The link between the elbow and wrist of a small collaborative robot. The datum is the elbow's seam; the wrist's seam lies 184.5 mm further on the same axis.

- Elbow socket: 73 mm bore, its shoulder 9.5 mm behind the seam, with eight M3 countersunk screws coming in radially 5 mm behind the seam.
- Wrist socket: 48 mm bore, its shoulder 7 mm from the seam, with eight M2 screws 3.75 mm from the seam.
- At both ends the screws start at 22.5° and are 45° apart. A slot at 0° takes a key pin, 4 mm at the elbow and 2.5 mm at the wrist.
- The screws must draw the link against both shoulders.
- Bodies beside the seams: 83 mm at the elbow, 55 mm at the wrist.
- Each socket's lip ends 0.5 mm short of its seam. A silicone band covers the screws, 84.5 mm outside at the elbow and 56.5 mm at the wrist.
- Five wires pass through, with three plugs at each end.
- Emergency stop: 120 N m of bending at the elbow end, 50 N m at the wrist end.
- People may touch it. 120 a year.

Everything here is round about one axis, so I turn the link in one piece from 6061-T6 and avoid joints between tube and ends. It is 201 mm long over both spigots.

The spigots measure 72.96 and 47.96 mm. Their threads sit 0.04 mm further out than the sockets' countersinks, so the screw cones pull each spigot home. Reamed holes take the key pins.

Between the ends a 54 mm tube with a 40 mm bore is enough. From 34 mm before the elbow's seam it flares to 83 mm, and from 20 mm the bore opens to 63 mm with it, so the flare isn't a solid lump. The transitions into the tube are rounded. The 83 mm rim keeps a blunt corner of 140°, and the edges at the seams have 0.3 mm chamfers; all are deburred before painting.

The most loaded places are the wrist spigot, 4 mm thick and pierced by its threads, and the tube just behind the flare. Both see 10 to 11 MPa in an emergency stop; the elbow spigot sees about 8. The link is painted outside, between the seams; the spigots, the holes and the collars' end faces stay bare, since paint would fill the 0.04 mm play.

The model, in build123d:

```python
"""Forearm: z = 0 is the elbow's seam, and z runs toward the wrist. LARGE and SMALL list the sizes of the robot's two joint modules; only those of their ports and seams are used here."""

import math
from collections import namedtuple
from functools import cache
from types import SimpleNamespace as Sizes
from build123d import *

FOREARM = 284
SEAM_GAP = 0.5  # between a socket's lip and the link's collar
PIN_PRESS = 0.02  # the hole of a pressed pin is cut with an undersize reamer
COUPLING_SCREWS, COUPLING_PLAY = 8, 0.04  # radial screws under each seam band, and the spigot's play
COUPLING_DRAW = 0.04  # the spigot's threads lie so far out from the countersinks, whose cones draw it against its shoulder
GASKET_FITTED = 1
CAP_RIM = 3
CLAMP_GAP = 0.3
WAVE_FITTED = 0.7
BOARD = 1.6
WIRE = 1.5
WIRE_BEND = 4.6
LARGE = Sizes(
    name="Large", d=86, length=102, port_z=46, port_d=83, port_x=60, blend=4, band_d=84.5, band_gap=1.4, cap_skin=1.5,
    lip=9.5, groove_d=80, socket_d=73, cavity_d=66, floor_x=42.5, way_x=36.5, way_w=12, way_z=62, coupling=(3, 8), key=(4, 8),
    seal=(35, 45, 4), cross=(30, 55, 10), cross_z=4.5, collar_d=75.2, cord=2,  # output bearing and seals
    gear_d=70, gear_pcd=62, gear_n=16, gear_screw=(3, 45), gear_sunk=4.3, spline_w=7.5, pitch_d=50.8,  # size 20 gear
    boss_z=16, boss_d=32, boss_t=3, cup=21.3, hub_pcd=24, hub_n=8, hub_screw=(3, 30), pins=4, pin=(3, 16), nut_t=5,  # its flexspline
    cam_pcd=23.5, cam_screw=(3, 8), cam_web=3, tube=(15, 1), nose=(13.4, 2.2), shaft_bore=17, tube_seal=(15, 20, 3), waves=6,
    ball=(30, 37, 4), tube_ball=(15, 21, 4), stator=(70, 51, 10), stack_z=59, winding=5, rim=2, rotor_bore=40,  # motor
    plate_z=75, plate_t=4, chamber_d=82, post_pcd=75.5, post_m=3, post_af=5.5, lead_r=30,
    brake=(62, 9.5), brake_pcd=54, brake_screw=(3, 10), flats=27.5, ring_seat=26, ring_d=42, board_z=92,
    socket=(16, 10), amps=20, power_wire=2.2, wire_bend=6.7,
    rated=52, peak=80)
SMALL = Sizes(
    name="Small", d=58, length=72, port_z=31, port_d=55, port_x=39.5, blend=3, band_d=56.5, band_gap=0.5, cap_skin=1.2,
    lip=7, groove_d=53, socket_d=48, cavity_d=44, floor_x=28, way_x=23.5, way_w=8, way_z=40, coupling=(2, 6), key=(2.5, 6),
    seal=(24, 32, 4), cross=(20, 36, 8), cross_z=3.5, collar_d=54, cord=1.5,  # output bearing and seals
    gear_d=50, gear_pcd=44, gear_n=8, gear_screw=(2.5, 25), gear_sunk=3.3, spline_w=4.5, pitch_d=35.6,  # flat size 14 gear
    boss_z=13.5, boss_d=23, boss_t=1.5, cup=6.5, hub_pcd=15, hub_n=6, hub_screw=(2.5, 20), pins=3, pin=(2, 12), nut_t=3.5,  # its flexspline
    cam_pcd=15, cam_screw=(2, 6), cam_web=2.5, tube=(9, 0.5), nose=(8.4, 1.1), shaft_bore=10, tube_seal=(9, 13, 3), waves=4,
    ball=(20, 27, 4), tube_ball=(9, 14, 4.5), stator=(44, 31, 8), stack_z=35.5, winding=3.5, rim=1.4, rotor_bore=22,  # motor
    plate_z=47.5, plate_t=3.5, chamber_d=54, post_pcd=49, post_m=2, post_af=4, lead_r=19.5,
    brake=(42, 8.5), brake_pcd=36.5, brake_screw=(2, 10), flats=18, ring_seat=17, ring_d=28, board_z=63,
    socket=(12, 7), amps=10, power_wire=WIRE, wire_bend=WIRE_BEND,
    rated=5.4, peak=19)
for s in (LARGE, SMALL):
    s.body = s.length - CAP_RIM - GASKET_FITTED  # the housing's rear face
    s.cross_top = s.cross_z + s.cross[2]
    s.hub_end = s.cross_top - 1.5
    s.hub_face = s.hub_end - CLAMP_GAP
    s.spline_z = s.boss_z + s.cup
    s.bulkhead = s.spline_z + s.spline_w
    s.nut_z = s.boss_z + s.boss_t
    s.pin_z = s.nut_z + s.nut_t - s.pin[1]
    s.shaft_z = s.bulkhead + CLAMP_GAP
    s.front_ball = s.bulkhead + 1.7
    s.room_z = s.stack_z - s.winding - 0.7
    s.plate_top = s.plate_z + s.plate_t
    s.rear_ball = s.plate_top - 1 - WAVE_FITTED - s.ball[2]
    s.shaft_end = s.board_z - 3
    s.tube_ball_z = s.shaft_end - s.tube_ball[2]
    s.tube_seal_z = s.tube_ball_z - s.tube_seal[2]
    s.board_top = s.board_z + BOARD
    s.ring_top = s.shaft_end + 1.7
    s.tube_from, s.tube_to = 1.5 - s.lip, s.ring_top + s.nose[1]
    s.band_bore = round(0.978 * s.groove_d, 1)  # the band is stretched into its groove
    s.coupling_z = -(s.lip + SEAM_GAP) / 2
FORE_TUBE = FOREARM - LARGE.port_x - SMALL.port_x
FORE_D = 54
FLARE = 26
UPPER_BORE = 63
FORE_BORE = 40
PITCH = {2: 0.4, 2.5: 0.45, 3: 0.5, 4: 0.7, 5: 0.8, 6: 1, 8: 1.25, 10: 1.5}
Bore = namedtuple("Bore", "at along d depth tap thread pitch through sink well reamed", defaults=(0, 0, 0, False, 0, None, False))


def path(points):
    """A closed outline as (from, to, radius) pieces; a positive radius turns left. A point's third number chamfers that corner, or, if negative, rounds it."""
    cut = []
    for before, here, after in zip(points[-1:] + points[:-1], points, points[1:] + points[:1]):
        p, size = Vector(here[:2]), here[2] if len(here) > 2 else 0
        back, on = (Vector(before[:2]) - p).normalized(), (Vector(after[:2]) - p).normalized()
        reach = size if size >= 0 else -size / math.tan(math.radians(back.get_angle(on)) / 2)
        cut.append((tuple(p + back * reach)[:2], tuple(p + on * reach)[:2], math.copysign(size, on.cross(back).Z) if size < 0 else 0))
    pieces = [piece for k, (a, b, r) in enumerate(cut) for piece in ((a, b, r), (b, cut[(k + 1) % len(cut)][0], 0))]
    return [piece for piece in pieces if math.dist(piece[0], piece[1]) > 1e-6]


def sketch(points, plane=Plane.XZ):
    with BuildSketch(plane) as drawn:
        with BuildLine():
            for a, b, r in path(points):
                RadiusArc(a, b, -r) if r else Line(a, b)
        make_face()
    return drawn.sketch


def polar(r, angle, z=0):
    return (r * math.cos(math.radians(angle)), r * math.sin(math.radians(angle)), z)


def circle(pcd, angles, z, start=0):
    """Points on a pitch circle: at the given angles, or so many evenly spaced."""
    return [polar(pcd / 2, a, z) for a in (angles if isinstance(angles, tuple) else [start + 360 * k / angles for k in range(angles)])]


def tapped(at, along, m, thread, through=False, pitch=0):
    pitch = pitch or PITCH[m]
    return Bore(at, along, round((m - pitch) * 20 + 0.01) / 20, thread + (2 if through else 2.5) * pitch, m, thread, pitch, through)


@cache
def cutter(hole):
    """What drill, tap and countersink take out, from z = 0 downward."""
    r = hole.d / 2
    mouth = ([(hole.sink / 2, 0), (r, r - hole.sink / 2)] if hole.sink else
             [(hole.well[0] / 2, 0), (hole.well[0] / 2, -hole.well[1]), (r, -hole.well[1])] if hole.well else
             [(hole.tap / 2, 0), (hole.tap / 2, -hole.thread), (r, -hole.thread)] if hole.tap else [(r, 0)])
    with BuildPart() as tool:
        revolve(sketch([(0, 0.5), (mouth[0][0], 0.5), *mouth, (r, -hole.depth), (0, -hole.depth - 0.6 * r)]), Axis.Z)
    return tool.part


def mouth(hole, sunk=0.0):
    """The place of a screw in a hole, its head so far in."""
    return Plane(Vector(hole.at) + Vector(hole.along) * sunk, z_dir=-Vector(hole.along)).location


def drill(holes):
    add([cutter(hole._replace(at=None, along=None)).moved(mouth(hole)) for hole in holes], mode=Mode.SUBTRACT)


def radial(s, d, frame, shift=0.0):
    spots = circle(d, COUPLING_SCREWS, s.coupling_z + shift, 180 / COUPLING_SCREWS)
    return [(tuple((frame * Pos(p)).position), tuple((frame * Pos(0, 0, p[2])).position.sub((frame * Pos(p)).position).normalized())) for p in spots]


def spigot_holes(s, frame=Pos(), bore=0):
    m, length = s.coupling
    thread = (s.socket_d - bore) / 2 + 0.3 if bore else length + 0.2 - (s.groove_d - s.socket_d) / 2 + 2 * PITCH[m]
    return [*[tapped(at, way, m, thread, bool(bore)) for at, way in radial(s, s.socket_d, frame, COUPLING_DRAW)], key_hole(s, frame)]


def key_deep(s):
    return s.key[1] + 0.3 - (s.groove_d - s.socket_d) / 2


def key_hole(s, frame=Pos()):
    """A pin stands out from each spigot and enters the slot in the socket's lip, so that a seam closes in one position only."""
    at = frame * Pos(s.socket_d / 2, 0, s.coupling_z)
    return Bore(tuple(at.position), tuple((at * Pos(-1, 0, 0)).position - at.position), s.key[0] - PIN_PRESS, key_deep(s) + 0.5, reamed=True)


FAR_END = Rot(180, 0, 0)


def forearm_profile():
    root, tip, end = (LARGE.socket_d - COUPLING_PLAY) / 2, (SMALL.socket_d - COUPLING_PLAY) / 2, FORE_TUBE
    return [(UPPER_BORE / 2, -LARGE.lip, 0.5), (root, -LARGE.lip, 0.5), (root, 0), (LARGE.port_d / 2, 0, 0.3), (LARGE.port_d / 2, 2.5), (FORE_D / 2, FLARE - 6, -40), (FORE_D / 2, end - 7, -20),
            (SMALL.band_d / 2, end - 1.5), (SMALL.band_d / 2, end, 0.3), (tip, end), (tip, end + SMALL.lip, 0.5), (FORE_BORE / 2, end + SMALL.lip, 0.5), (FORE_BORE / 2, FLARE - 6), (UPPER_BORE / 2, 2)]


def forearm_holes():
    return spigot_holes(LARGE, bore=UPPER_BORE) + spigot_holes(SMALL, Pos(0, 0, FORE_TUBE) * FAR_END, FORE_BORE)


profile = forearm_profile()
holes = forearm_holes()

with BuildPart() as piece:
    revolve(sketch(profile), Axis.Z)
    if holes:
        drill(holes)

result = piece.part
```
